- Cross member in the top of a welded bench, under a post that carries a vacuum tunnel.
- Fits between two frame members whose facing sides are 518.4 mm apart. Its top must be level with theirs, under a 1.52 mm sheet; the frame is built of 50.8 mm square sections.
- The post's base plate, 9.53 mm thick, lies on the sheet. Two M6 screws come down through it, 140 mm either side of the bearer's middle. Nobody can reach a nut from below once the bench is fitted out.
- Load: half of the 470 kg tunnel (estimate), 2.3 kN, comes down through two legs 48 mm either side of the middle. The legs may stand 19 mm off the bearer's centreline.
- 16 a year, for indoor use.

The screws must hold in the bearer itself, and that decides its wall. It is 50.8 mm square tube like the rest of the frame, but 6.35 mm thick. Two M6 threads, 280 mm apart, go through the upper wall and have about six turns each; a 3 mm wall would give three. An M6 x 18 screw passes plate and sheet and still reaches through the full thread.

S235 is sawn square to 518.4 mm, tapped in a jig, welded in and powder-coated with the frame.

The load is easy for this section. Taken as resting freely on its ends, it sees 1,150 × (259 - 48) = 243,000 N mm between the legs, and 243,000 × 25.4 / 350,000 = 18 MPa. The legs' offset also twists it, which a closed tube resists well. Each end takes half: 1,150 × 19 / (2 × 44.45² × 6.35) = 0.9 MPa.

The part in OpenSCAD (millimetres):

```openscad
// Bench bearer.

$fn = 96;

TUBE = 50.8;
BEAM_WALL = 6.35;                   // thick enough to be tapped for the post's screws
BEAM_R = 8;
HALF = TUBE / 2;
BENCH_W = 620;
BAY_END = BENCH_W - 2 * TUBE;
SUPPORT_SCREW_X = 140;
eps = 0.01;

module hole(d, z0, z1) {
    translate([0, 0, z0])
        cylinder(d = d, h = z1 - z0);
}

module rounded_square(size, r) {
    offset(r = r)
        square(size - 2 * r, center = true);
}

module frame_tube(length, wall, r) {
    linear_extrude(height = length)
        difference() {
            rounded_square(TUBE, r);
            rounded_square(TUBE - 2 * wall, r - wall);
        }
}

// The cross rail under a tunnel post. Drawn along z from one end, with its tapped top toward +x.
module bench_bearer() {
    difference() {
        frame_tube(BAY_END, BEAM_WALL, BEAM_R);
        for (x = [-SUPPORT_SCREW_X, SUPPORT_SCREW_X])
            translate([0, 0, BAY_END / 2 + x])
                rotate([0, 90, 0])
                    hole(6, 0, HALF + eps);
    }
}

bench_bearer();
```
